Design the left half of the body for a 90 g radio-controlled high-wing plane; 30,000 a year. The right half meets it at y = 0. Datum: thrust line below the wing's leading edge, x forward, z up, mm.

Outside:
- cowl: 50.2 bore at x 38, narrowing 3° forward
- wing: 84 chord, seat z 37, 1° nose-up; screw boss 4 dia, x −78
- hatch frame: x −18 to 32.5, 41 wide, against z −22.5
- gear socket: x −33 to −22, z −27 to −15, 32.4 wide; 23 N landings
- tail socket: x −256 to −238, below z −7
- tailplane: 2 thick, above z −7.1, aft of x −241.5
- fin: 2 thick, above z 7, x −266 to −160

Inside:
- firewall: 40 octagon, x 46, tilted 2°
- battery: 35x12.5x20, x 27.5, z −5; controller above
- two servos: 16x8.2, x −20, z 4.6
- board: 35x29, x −49.5, z 21
- rod guide: x −150

Cooling air leaves below.

The body must be light and hold a dozen things in line, so I mould it in foam and let the foam itself be the brackets. The shop's foam won't fill much under 3 mm, so the wall is 3.2 mm.

Every pocket opens on the seam, most with draft, and the shell leaves the mould sideways without slides. Two 3.2 mm decks cross the room: the battery hangs under the front one with the controller on top, and the servos stand in a notch of the other. A ledge takes the board's edge, and a bar at x −150 holds the rod guide.

Foam stays thick where loads enter: a block round the gear socket up to z −12, and a solid tail behind x −238 round the tailplane. Three belly openings let the air out and take weight from the tail. Three pegs, 3.6 mm across and 2.5 mm high, line up the other half while the glue sets. A round spigot carries the cowl.

The model, in CadQuery:

```python
"""Left shell."""

import math
import cadquery as cq

DRAFT = 1
GLUE = 0.05
CHORD = 84
WING_Z = 37
INCIDENCE = 1
TAB_X = -78
TAPE_T = 0.05
COWL_X, TAIL_X, WALL = 38, -278, 3.2
FUSELAGE = [(COWL_X, 25.5, -25.5, 25.5, 0, 2, 2), (31, 25.5, -26, 25.5, 0, 2.8, 2), (24, 25, -26.5, 26.5, 0, 3.6, 2.2), (16, 24.5, -27, 31, 0, 4, 2.7),
            (6, 24, -27, 38, 0, 4.3, 3.6), (-4, 23.5, -27, 41, 0, 4.5, 4.5), (-40, 23.5, -27, 40.5, 2, 4.5, 5), (-84, 23, -25.5, 36.5, 4, 4.5, 5),
            (-120, 20.5, -24, 31, 3, 4.5, 4.5), (-150, 18, -22.5, 26, 2, 4.5, 4.5), (-190, 14.5, -20, 19.5, 0, 4, 4), (-230, 10.5, -17.5, 14.5, -1, 4, 4),
            (-258, 7.5, -15, 12, -2, 3.5, 3.5), (-270, 5.5, -14, 7, -3, 3, 3), (TAIL_X, 4, -13, 1, -5, 3, 3)]
CROWN = 0.03  # slope of top and belly away from the seam
ROOM_X, NOSE_X, NOSE_BORE = (-259, 34), 52.5, 17
TAIL_BLOCK = (-238, -2)  # solid round the tailplane and the tail gear's socket: front, top
ROOF_Z, FLOOR_Z, LAND_Z = 32, -19.4, -22.5
CABIN_X, CABIN_HALF = (-68, -8), 15  # opening under the wing
DECK_X, DECK_Z = (9, 32), (7, 10.2)  # battery below, speed controller above
SERVO_DECK_X, SERVO_DECK_Z = (-31.5, -8.5), (1.4, 4.6)
LEDGE_Y, BOARD_Z, POCKET_PLAY = 11.5, 21, 0.1  # the board lies in a recess of two ledges
KEEL_X, KEEL_Z = (-40, -18), -12  # block round the gear socket
BULKHEAD_X, BULKHEAD_T, BULKHEAD_Z = -150, 3.2, [(-5.3, 4.8), (9.5, 30)]  # two bars for the rod guides
VENTS = [((-114, -90), 7), ((-175, -127), 8), ((-225, -185), 5.5)]  # openings in the belly: from x to x, half width; they let the cooling air out and lighten the tail
PEGS, PEG_D, PEG_H = [(39.5, 21), (-36, -18), (-266, 0.5)], 3.6, 2.5  # keys of the seam
TROUGH_X = (-262, -214, -193)
SEAM_X, SEAM_W, SEAM_DEEP = -243, 0.8, 0.3  # line across the back over the tailplane
TAIL_T, TAIL_Z = 2, -7.1  # sheet; the tailplane's underside
TAILPLANE = [(12, -241.5, -300.5), (110, -255.5, -293)]
RUDDER_X = -265.5
RUDDER_Z = 11
RUDDER_LEAN = 4
FIN_EDGE = [(-238, 51), (-229, 42), (-220, 33.5), (-210, 28), (-196, 25), (-178, 24.5), (-160, 24.8)]
FIN_ROOT_Z = 7
HORN_X = -1
HORN_HOLES = (6, 9)
RUDDER_HORN_Z = 5
Z_STEP = 2.4
GUIDE_W = 4
GUIDE_H = 3
GUIDE_L = 8
GUIDE_SHIFT = 0.4
SERVO_L = 16
SERVO_W = 8.2
SERVO_AXIS = 4
ARM_Z = 8.1
ARM_HOLES = (6, 8)
TAIL_SERVO_X, TAIL_SERVO_Y = -24, 4.15
COWL_R = 25.5
COWL_T = 0.4
COWL_TAPER = 3
DOWN_THRUST, PROP_X = 2, 69
MOTOR_L = 15.5
CROSS_T = 1.5
POST_H = 4.5
FIREWALL_AF = 40
FIREWALL_T = 1.2
STOUT = 1.2
BOARD_X = (-67, -32)
BOARD_HALF = 14.5
BOARD_T = 0.8
BATTERY = (35, 12.5, 20)
BATTERY_PLAY = 1.25
FRAME_X = (-18, 32.5)
HATCH_X = (-15.5, 28.5)
HATCH_HALF = 18.5
HATCH_PLAY = 0.3
HATCH_CORNER = (9, 5)
BARB = 1.2
GEAR_D = 1.5
GEAR_X = -24
GEAR_SOCKET_Z, GEAR_SOCKET_HALF, GEAR_SOCKET_BACK = (-27, -15), 16.2, -33
SLOT_PLAY, GEAR_CATCH, TAIL_CATCH, CATCH_ROOM = 0.12, (8, 0.75), (6, 0.58), 1  # width and reach of the catches under the wires, and room behind them
TAIL_GEAR_D = 1
TAIL_GEAR_X = -254
TAIL_SOCKET_X, TAIL_SOCKET_Z = (-256, -238), (-16.5, TAIL_Z - TAPE_T)
SEAT_D = 4
SEAT_H = 5.5


def sin(angle):
    return math.sin(math.radians(angle))


def cos(angle):
    return math.cos(math.radians(angle))


def tan(angle):
    return math.tan(math.radians(angle))


RUDDER_POST = cq.Location((RUDDER_X, 0, RUDDER_Z), (0, 1, 0), RUDDER_LEAN)
MOTOR = cq.Location((PROP_X, 0, 0), (0, 1, 0), 90 + DOWN_THRUST) * cq.Location((0, 0, -MOTOR_L))
FIREWALL = MOTOR * cq.Location((0, 0, -CROSS_T - POST_H - FIREWALL_T))


def block(x, y, z):
    """A box between pairs of x, y and z."""
    return cq.Workplane("XY", origin=(x[0], y[0], z[0])).box(x[1] - x[0], y[1] - y[0], z[1] - z[0], centered=False)


def from_seam(x, z, depth, draft=DRAFT):
    """A pocket that opens on the fuselage's seam; with a negative draft, the room that a rib takes."""
    width, height = x[1] - x[0], z[1] - z[0]
    near, far = -2 * tan(draft), 2 * depth * tan(draft)
    return (
        cq.Workplane("XZ", origin=((x[0] + x[1]) / 2, -1, (z[0] + z[1]) / 2))
        .rect(width - near, height - near)
        .workplane(offset=-1 - depth)
        .rect(width - far, height - far)
        .loft(ruled=True)
    )


def faired(rows, count):
    """Rows at even steps, on curves that pass through the given ones without overshooting."""
    steps = [math.hypot(b[0] - a[0], 2.5 * max(abs(v - u) for u, v in zip(a[1:4], b[1:4])), 15 * (b[5] - a[5])) for a, b in zip(rows, rows[1:])]
    rates = [[(v - u) / h for u, v in zip(a, b)] for a, b, h in zip(rows, rows[1:], steps)]
    slopes = [rates[0], *([2 * p * q / (p + q) if p * q > 0 else 0 for p, q in zip(a, b)] for a, b in zip(rates, rates[1:])), rates[-1]]
    out = []
    for i in range(count):
        s, k = i * sum(steps) / (count - 1), 0
        while k < len(steps) - 1 and s > steps[k]:
            s, k = s - steps[k], k + 1
        t, h = s / steps[k], steps[k]
        out.append([(1 + 2 * t) * (1 - t) ** 2 * a + t * (1 - t) ** 2 * h * p + t * t * (3 - 2 * t) * b + t * t * (t - 1) * h * q
                    for a, b, p, q in zip(rows[k], rows[k + 1], slopes[k], slopes[k + 1])])
    return out


def former(x, half, belly, top, widest, n_below, n_above, wall=0, past=0.5):
    """The left half of the fuselage's section at x, reaching a little past the seam."""
    points = []
    for k in range(21):
        c, s = cos(9 * k), sin(9 * k)
        n, height = (n_above, top - widest) if c > 0 else (n_below, widest - belly)
        size = max(half, height)
        n = 1 / (0.5 - math.log2((size * 2 ** (0.5 - 1 / n) - wall) / (size - wall)))  # fuller inside, so that the corners are no thicker than the wall
        r = (abs(c) ** n + abs(s) ** n) ** (-1 / n)
        points.append(cq.Vector(x, (half - wall + past) * r * s - past, widest + (height - wall - CROWN * half * r * s) * r * c))
    tangents = [
        cq.Vector(0, 1, -CROWN) * (points[1] - points[0]).Length,
        cq.Vector(0, -1, -CROWN) * (points[-1] - points[-2]).Length,
    ]
    curve = cq.Edge.makeSpline(points, tangents=tangents, parameters=[float(k) for k in range(21)], scale=False)
    return cq.Wire.assembleEdges([curve, cq.Edge.makeLine(points[-1], points[0])])


def fuselage_skin():
    """The left half, solid."""
    spigot_r = COWL_R - COWL_T - GLUE
    spigot = cq.Solid.makeCone(spigot_r, spigot_r - (NOSE_X - COWL_X) * tan(COWL_TAPER), NOSE_X - COWL_X)
    saddle = from_seam((-CHORD - 0.4, 30), (0, 20), 30, -DRAFT / 2)
    return (
        cq.Workplane(obj=cq.Solid.makeLoft([former(*row) for row in faired(FUSELAGE, 40)]))
        .union(cq.Workplane(obj=spigot.moved(cq.Plane((COWL_X, 0, 0), (0, -1, 0), (1, 0, 0)).location)))  # spigot for the cowl
        .intersect(block((TAIL_X - 5, NOSE_X + 5), (0, 40), (-50, 60)))
        .cut(saddle.rotate((0, 0, 0), (0, 1, 0), -INCIDENCE).translate((0, 0, WING_Z)))  # wing saddle
        .cut(from_seam((FRAME_X[0] - 0.2, FRAME_X[1] + 0.2), (-40, LAND_Z), 30, -DRAFT / 2))  # land for the hatch frame
    )


def tail_seam():
    """The groove across the left half of the back."""
    a, b = next((a, b) for a, b in zip(FUSELAGE, FUSELAGE[1:]) if b[0] < SEAM_X)
    row = [u + (v - u) * (SEAM_X - a[0]) / (b[0] - a[0]) for u, v in zip(a, b)]
    band = block((SEAM_X - SEAM_W / 2, SEAM_X + SEAM_W / 2), (0, row[1] + 2), (TAIL_Z + TAIL_T / 2, row[3] + 2))
    core = cq.Solid.extrudeLinear(former(SEAM_X - SEAM_W, *row[1:], wall=SEAM_DEEP), [], cq.Vector(2 * SEAM_W, 0, 0))
    return band.cut(cq.Workplane(obj=core))


def fuselage_room():
    """What both shells leave free, drawn for the left."""
    rows = [row for row in faired(FUSELAGE, 40) if row[0] > ROOM_X[0] - 9]
    slopes = [0, *((a[3] - b[3]) / (a[0] - b[0]) for a, b in zip(rows, rows[2:])), 0]
    rows = [[*row[:3], row[3] - WALL * (math.hypot(1, slope) - 1), *row[4:]] for row, slope in zip(rows, slopes)]  # as thick under the windscreen as elsewhere
    room = (
        cq.Workplane(obj=cq.Solid.makeLoft([former(*row, wall=WALL, past=0.8) for row in rows]))
        .intersect(from_seam(ROOM_X, (-60, ROOF_Z), 30))
        .cut(from_seam((KEEL_X[1] - 5, 60), (-40, FLOOR_Z), 30, -DRAFT))
        .cut(from_seam((TAIL_X, TROUGH_X[1]), (FIN_ROOT_Z + 2, 40), 30, -DRAFT))  # grips the fin
        .cut(from_seam(KEEL_X, (-40, KEEL_Z), 30, -DRAFT))
        .cut(from_seam((TAIL_X, TAIL_BLOCK[0]), (-40, TAIL_BLOCK[1]), 30, -DRAFT))
        .cut(from_seam(DECK_X, DECK_Z, 30, -DRAFT / 2))
        .cut(from_seam(SERVO_DECK_X, SERVO_DECK_Z, 30, -DRAFT / 2))
        .cut(block((BOARD_X[0] - WALL, BOARD_X[1] + WALL), (LEDGE_Y, 30), (BOARD_Z - WALL, BOARD_Z + BOARD_T)))  # ledge for the board
    )
    for z in BULKHEAD_Z:
        room = room.cut(from_seam((BULKHEAD_X - BULKHEAD_T / 2, BULKHEAD_X + BULKHEAD_T / 2), z, 30, -DRAFT / 2))
    return room


def fuselage_pockets():
    """Openings and seats that both shells have on their seam, drawn for the left."""
    grip, tail_grip = (wire / 2 + SLOT_PLAY + STOUT + 2 * GLUE for wire in (GEAR_D, TAIL_GEAR_D))
    catch_x = TAIL_GEAR_X + 2 * TAIL_GEAR_D + TAIL_CATCH[0] / 2
    firewall_x = FIREWALL.toTuple()[0][0]
    nose = (
        cq.Workplane(cq.Plane((ROOM_X[1] - 2, 0, 0), (0, -1, 0), (1, 0, 0)))
        .circle(NOSE_BORE)
        .extrude(NOSE_X - ROOM_X[1] + 4)
    )
    reach = FIREWALL_AF / 2 + 2 * GLUE
    corners = [(reach / cos(22.5) * cos(a), reach / cos(22.5) * sin(a)) for a in (22.5 + 45 * k for k in range(8))]
    firewall = (
        cq.Workplane("XY", origin=(0, 0, -GLUE))
        .polyline(corners)
        .close()
        .extrude(FIREWALL_T + 2 * GLUE)
    )
    bay_x = (HATCH_X[0] - BARB - HATCH_PLAY, HATCH_X[1])
    bay = (
        cq.Workplane("XY", origin=(0, 0, LAND_Z - 2))
        .polyline([
            (bay_x[0], -1),
            (bay_x[1], -1),
            (bay_x[1], HATCH_HALF - HATCH_CORNER[1]),
            (bay_x[1] - HATCH_CORNER[0], HATCH_HALF),
            (bay_x[0], HATCH_HALF),
        ])
        .close()
        .extrude(FLOOR_Z - LAND_Z + 4)
    )
    return [
        nose,
        cq.Workplane(obj=firewall.val().moved(FIREWALL)),
        from_seam(CABIN_X, (ROOF_Z - 3, WING_Z + 3), CABIN_HALF),
        bay,
        from_seam((DECK_X[1] - 5, firewall_x + FIREWALL_T / 4), (FLOOR_Z, 0), BATTERY[1] / 2 + BATTERY_PLAY, -DRAFT / 10),  # the battery's nose
        from_seam((TAIL_SERVO_X - SERVO_AXIS - 2 * POCKET_PLAY, TAIL_SERVO_X - SERVO_AXIS + SERVO_L + 2 * POCKET_PLAY), (SERVO_DECK_Z[0] - 1, SERVO_DECK_Z[1] + 1), TAIL_SERVO_Y + SERVO_W / 2 + GLUE),
        block((BOARD_X[0] - POCKET_PLAY, BOARD_X[1] + POCKET_PLAY), (-1, BOARD_HALF + POCKET_PLAY), (BOARD_Z, BOARD_Z + 2 * BOARD_T)),
        *[from_seam(x, (-30, -12), half) for x, half in VENTS],
        from_seam((TAB_X - SEAT_D / 2 - 0.2, TAB_X + SEAT_D / 2 + 0.2), (ROOF_Z - 2, WING_Z + 2), SEAT_D / 2 + 0.1),
        from_seam((GEAR_SOCKET_BACK - GLUE, GEAR_X + grip), (-30, GEAR_SOCKET_Z[0] + SEAT_H + GLUE), GEAR_SOCKET_HALF + GLUE, DRAFT / 2),
        from_seam((GEAR_X - grip, GEAR_X + grip), (-30, GEAR_SOCKET_Z[1] + GLUE), GEAR_SOCKET_HALF + GLUE, DRAFT / 2),
        from_seam((GEAR_X - grip - CATCH_ROOM, GEAR_X), (-30, GEAR_SOCKET_Z[1] - STOUT / 2), GEAR_CATCH[0] / 2 + 1),
        from_seam((TAIL_SOCKET_X[0] - GLUE, TAIL_SOCKET_X[1] + GLUE), (-20, TAIL_Z), tail_grip),
        from_seam((catch_x - TAIL_CATCH[0] / 2 - 0.5, catch_x + TAIL_CATCH[0] / 2 + 0.5), (TAIL_SOCKET_Z[0] + 2 * STOUT, TAIL_Z), tail_grip + CATCH_ROOM),
        from_seam((RUDDER_X - 1, FIN_EDGE[-1][0] + 0.2), (FIN_ROOT_Z, 30), TAIL_T / 2 + GLUE),
        block((TAIL_X - 1, TAILPLANE[0][1] + GLUE), (-1, TAILPLANE[0][0]), (TAIL_Z - 2 * GLUE, TAIL_Z + TAIL_T + GLUE)),
    ]


def guide_seat():
    """A notch in the bar for the guide of the rudder's pushrod."""
    front = cq.Vector(TAIL_SERVO_X, TAIL_SERVO_Y + ARM_HOLES[0], SERVO_DECK_Z[1] + ARM_Z + Z_STEP)
    horn = RUDDER_POST * cq.Location((HORN_X, -TAIL_T / 2 - HORN_HOLES[0], RUDDER_HORN_Z - Z_STEP))
    back = cq.Vector(*horn.toTuple()[0])
    centre = front + (back - front) * ((BULKHEAD_X - front.x) / (back.x - front.x))
    along = front - back
    place = cq.Plane(centre - cq.Vector(0, GUIDE_SHIFT, 0), cq.Vector(0, 0, 1).cross(along), along)
    return cq.Workplane(place).box(GUIDE_W + 2 * GLUE, GUIDE_H + 2 * GLUE, GUIDE_L)


shell = fuselage_skin().cut(fuselage_room())
for pocket in fuselage_pockets():
    shell = shell.cut(pocket)
shell = shell.cut(guide_seat()).cut(tail_seam())
for x, z in PEGS:
    peg = cq.Solid.makeCone(PEG_D / 2, PEG_D / 2 - 0.2, PEG_H + 0.5, cq.Vector(x, 0.5, z), cq.Vector(0, -1, 0))
    shell = shell.union(cq.Workplane(obj=peg))

result = shell
```
